Design the upper ring of a toy robot's head. It closes the head and traps the dome.

- Datum: neck axis, z from the floor, angles from the front.
- Bowl below: rim at z 235, eight-sided. Corners at 72 mm radius, at 30, 70, 110 and 150° each way; 65 mm at mid front and back, 69 mm at mid sides. Inside, the corners lie at 70.9 mm radius at the rim and 70 mm at z 233.8.
- The bowl has screw bosses at 64.2 mm radius, at ±70° and ±150°. They end at z 239, each with a 4.8 mm socket 1 mm deep.
- Dome: 116 mm across at z 259. Its flange below is 118.4 mm across, top at z 258.95.
- Discs 38 mm wide leave at the front between z 242 and 248. The bowl's lower lip, 45.2 mm wide, reaches z 241.8.
- Two antenna feet, 4.2 mm across and 6.2 mm long, stand 54 mm to each side and 32.5 mm behind the axis, fixed from inside.
- Load: 20 N upward.
- 100,000 a year.

The ring is an eight-sided shell, 25 mm high. It starts on the bowl's outline and leans in to about 62 mm radius at z 260. ABS, injection moulded and sprayed silver, gives the painted shell at a 1 mm wall.

Its top lip has a 116.1 mm opening, which lets the dome through but holds its flange.

Four 4.4 mm bosses reach down into the bowl's sockets and take tapping screws from below, so none shows. A pull on the neck axis falls mostly on the front pair, 22 mm before it; the rear pair lies 55.6 mm behind. Each front screw takes 20 × 55.6 / (22 + 55.6) / 2 = 7.2 N and each rear one 2.8 N, both light for a 2.3 mm screw in ABS. At the four corners without screws, ribs dip 1.2 mm into the bowl and line up the two rims.

The mouth is a notch 45.8 mm wide, open at the bottom and reaching z 249. Open like this, it needs no side core; the bowl's lip closes its lower part.

Each antenna gets a socket 6.2 mm deep with a 1.2 mm floor and a moulded hole for a screw from inside. The outside of its boss starts at z 248, inside the leaning wall. Started at z 250, it would stand 0.4 mm proud of the wall there, and its flat underside would be an undercut that holds the ring in the mould.

CAD program (CadQuery, mm):

```python
"""Head ring."""

import math
import cadquery as cq

WALL = 1
GAP = 0.2
DRAFT, SLIM = 1, 0.55  # degrees, on walls and on ribs, bosses and bores
PAST = 2  # a room runs this far past the parting
LEAD = 0.3  # lead-in at the mouth of a bore
PILOT_D = 1.8
CLEAR_D = 2.5
BOSS_D = 4.4
SPIGOT = 1


def polar(centre, radius, angle):
    return centre[0] + radius * math.cos(math.radians(angle)), centre[1] + radius * math.sin(math.radians(angle))


def taper(length, draft=SLIM):
    """How much a diameter changes over that length."""
    return 2 * abs(length) * math.tan(math.radians(draft))


def pad(centre, length, width, start, end, draft=DRAFT):
    """A rectangular block drawn from start up to end, narrowing by the draft."""
    change = taper(end - start, draft)
    return (
        cq.Workplane("XY", origin=(*centre, start))
        .rect(length, width)
        .workplane(offset=end - start)
        .rect(length - change, width - change)
        .loft(ruled=True)
    )


def peg(d, start, end, draft=DRAFT):
    """A round post or hole, d across at start and narrowing toward its end (widening with a negative draft)."""
    length = abs(end - start)
    end_d = d - taper(length, draft)
    return cq.Workplane(obj=cq.Solid.makeCone(d / 2, end_d / 2, length, cq.Vector(0, 0, start), cq.Vector(0, 0, end - start)))


def placed(part, spots):
    """A copy of the part at each spot."""
    return cq.Workplane("XY").pushPoints(spots).eachpoint(lambda loc: part.val().moved(loc))


def turned(points):
    """An outline (radius, height) revolved about the z axis."""
    return cq.Workplane("XZ").polyline(points).close().revolve(360, (0, 0), (0, 1))


def pilot(mouth, end, d=PILOT_D):
    """A screw hole with a lead-in at its mouth."""
    mouth_d = d + 0.04
    end_d = mouth_d - taper(end - mouth)
    return turned([
        (0, mouth - 0.2),
        (mouth_d / 2 + LEAD + 0.2, mouth - 0.2),
        (mouth_d / 2, mouth + LEAD),
        (end_d / 2, end),
        (0, end),
    ])


RIM_Z = 235
BROW_Z = 260
HEAD_CORNERS = (30, 70, 110, 150)  # degrees from the front
RING_ROWS = [(RIM_Z, 72, 65, 69), (242.5, 71.7, 64.7, 68.7), (BROW_Z, 62.4, 60.9, 61.8)]  # z, radius at the corners, mid front and back, mid sides
MOUTH_HALF, MOUTH_TOP = 22.8, 249
HEAD_SCREWS = [polar((0, 0), 64.2, a - 90) for a in (70, 150, 210, 290)]
HEAD_JOINT = RIM_Z + 4
DOME_R = 61
DOME_CENTRE_Z = 240
ANTENNAS = [(54, 32.5), (-54, 32.5)]
ANTENNA_FOOT = 4.2
SOCKET_TOP = BROW_Z + 0.4
SOCKET_DEEP = 6.2
ANTENNA_SEAT = SOCKET_TOP - SOCKET_DEEP - 1.2  # of its screw, inside the ring


def facets(z, corner, front, sides):
    angles = [-HEAD_CORNERS[0], *HEAD_CORNERS, *(360 - a for a in reversed(HEAD_CORNERS))]

    def at(r, a):
        return cq.Vector(*polar((0, 0), r, a - 90), z)

    return cq.Wire.assembleEdges([
        cq.Edge.makeThreePointArc(at(corner, a), at(front if b - a > 50 else sides, (a + b) / 2), at(corner, b))
        for a, b in zip(angles, angles[1:])
    ])


def faceted(rows, shifts):
    """shifts: for each row, how far it moves up and in."""
    wires = [facets(z + up, *(r - by for r in radii)) for (z, *radii), (up, by) in zip(rows, shifts)]
    return cq.Workplane(obj=cq.Solid.makeLoft(wires, True))


def ring_skin(wall=0):
    return faceted(RING_ROWS, [(-PAST, 1.1 * wall), (-0.3, wall), (-wall, 0.7 * wall)] if wall else [(0, 0)] * 3)


def ring_lugs():
    """Ribs in the corners between the screws: their tips enter the bowl and line the two rims up."""
    lead_in = turned([(0, RIM_Z - 1.2), (69.4, RIM_Z - 1.2), (70.6, RIM_Z), (71.4, RIM_Z), (71.2, 242.5), (68.2, 248), (0, 248)])
    lug = pad(((68.4 + 72) / 2, 0), 72 - 68.4, 1.0, RIM_Z - 1.2, 248, -SLIM).intersect(lead_in)
    lugs = cq.Workplane("XY")
    for a in HEAD_CORNERS[::2]:
        for way in (1, -1):
            lugs = lugs.add(lug.rotate((0, 0, 0), (0, 0, 1), way * a - 90))
    return lugs


def ring_body():
    return (
        ring_skin()
        .union(ring_lugs())
        .union(placed(peg(7.14, 248, SOCKET_TOP, 2), ANTENNAS))  # they start inside the wall, so that no underside holds the ring in the mould
        .cut(placed(peg(ANTENNA_FOOT + GAP, SOCKET_TOP - SOCKET_DEEP, SOCKET_TOP + 1, -SLIM), ANTENNAS))
    )


def ring_room():
    # tubes whose tips face the screws
    tip = HEAD_JOINT - SPIGOT
    root = tip + 23
    boss = peg(BOSS_D, tip, root, -SLIM).cut(pilot(tip, root + 1))

    clearance = cq.Workplane("XY", origin=(0, 0, ANTENNA_SEAT - 1)).pushPoints(ANTENNAS).circle(CLEAR_D / 2).extrude(3)
    dome_r = math.sqrt(DOME_R**2 - (BROW_Z - WALL - DOME_CENTRE_Z) ** 2) + 0.1
    dome = cq.Workplane("XY", origin=(0, 0, BROW_Z - 3)).circle(dome_r).extrude(4)
    mouth = pad((0, -60), 2 * (MOUTH_HALF + 0.1), 20, RIM_Z - 1, MOUTH_TOP, SLIM)

    return (
        ring_skin(WALL)
        .cut(placed(boss, HEAD_SCREWS))
        .cut(ring_lugs())
        .cut(placed(peg(6.4, ANTENNA_SEAT, BROW_Z, -DRAFT), ANTENNAS))
        .union(placed(peg(4.7, ANTENNA_SEAT, 245, -SLIM), ANTENNAS))
        .union(clearance)
        .union(dome)
        .union(mouth)
    )


body = ring_body()
room = ring_room()

result = body.cut(room)
```
